- Carries the electrical and air units inside a robot's base, so that fitters can take them out together from the side.
- Lies on two runners, 60 wide, 300 apart between centres. They have M5 threads 380 apart along the base, two in each.
- Free length between the cross walls is 480 mm; free width inside the skirting is 376 mm; free height over the runners is 207 mm.
- Units, each with two M4 fixings in line. Body length x width x height, then fixing distance:
  - servo driver 170 x 50 x 130, 184
  - terminal block 90 x 45 x 40, 104
  - air valve 60 x 22 x 45, 74
  - air filter 45 x 45 x 110, 59
- Together they weigh 1.4 kg. Nothing can be reached from below once it is in.
- Indoor air, some dust. Yearly need: 200.

With 1.4 kg to carry, threads decide the thickness, not strength. As nobody can hold a nut underneath, the units' M4 screws go into the plate itself: 4.76 mm of S235 gives nearly seven turns.

The plate is 420 x 324 mm. That covers the runners' threads with 20 and 12 mm of edge, and leaves 30 mm to each cross wall for cables. Four plain 5.5 mm holes take the M5 screws, all from above.

The tall servo driver has one side to itself. Terminal block, valve and filter stand in a row on the other, so that leads and hoses run between the rows.

It is laser cut flat with 6 mm corners, tapped in a jig and zinc plated. No bends are needed, as the runners support both long sides.

CAD program (OpenSCAD, mm):

```openscad
// Gear plate.

$fn = 96;

RUNNER_Y = 150;
GEAR_PLATE_L = 420;
GEAR_PLATE_T = 4.76;
CLEARANCE_5 = 5.5;
THREAD_D = 4;
CORNER_R = 6;
eps = 0.01;

function either(half, middle = 0) = [middle - half, middle + half];

GEAR_PLATE_BOLTS = either(GEAR_PLATE_L / 2 - 20);

// Each unit: [x, y], [length, width, height]
UNITS = [
    [[0, -55], [170, 50, 130]],  // Servo driver
    [[-95, 70], [90, 45, 40]],   // Terminal block
    [[10, 90], [60, 22, 45]],    // Air valve
    [[120, 90], [45, 45, 110]]   // Air filter
];

function unit_screw_places(unit) =
    [for (x = either(unit[1][0] / 2 + 7, unit[0][0])) [x, unit[0][1]]];

module gear_plate_outline() {
    difference() {
        offset(r = CORNER_R)
            square([GEAR_PLATE_L - 2 * CORNER_R, 2 * RUNNER_Y + 24 - 2 * CORNER_R], center = true);
        for (x = GEAR_PLATE_BOLTS, y = either(RUNNER_Y))
            translate([x, y])
                circle(d = CLEARANCE_5);
    }
}

module gear_plate_holes() {
    for (unit = UNITS, place = unit_screw_places(unit))
        translate([place[0], place[1], -eps])
            cylinder(d = THREAD_D, h = GEAR_PLATE_T + 2 * eps);
}

difference() {
    linear_extrude(height = GEAR_PLATE_T)
        gear_plate_outline();
    gear_plate_holes();
}
```
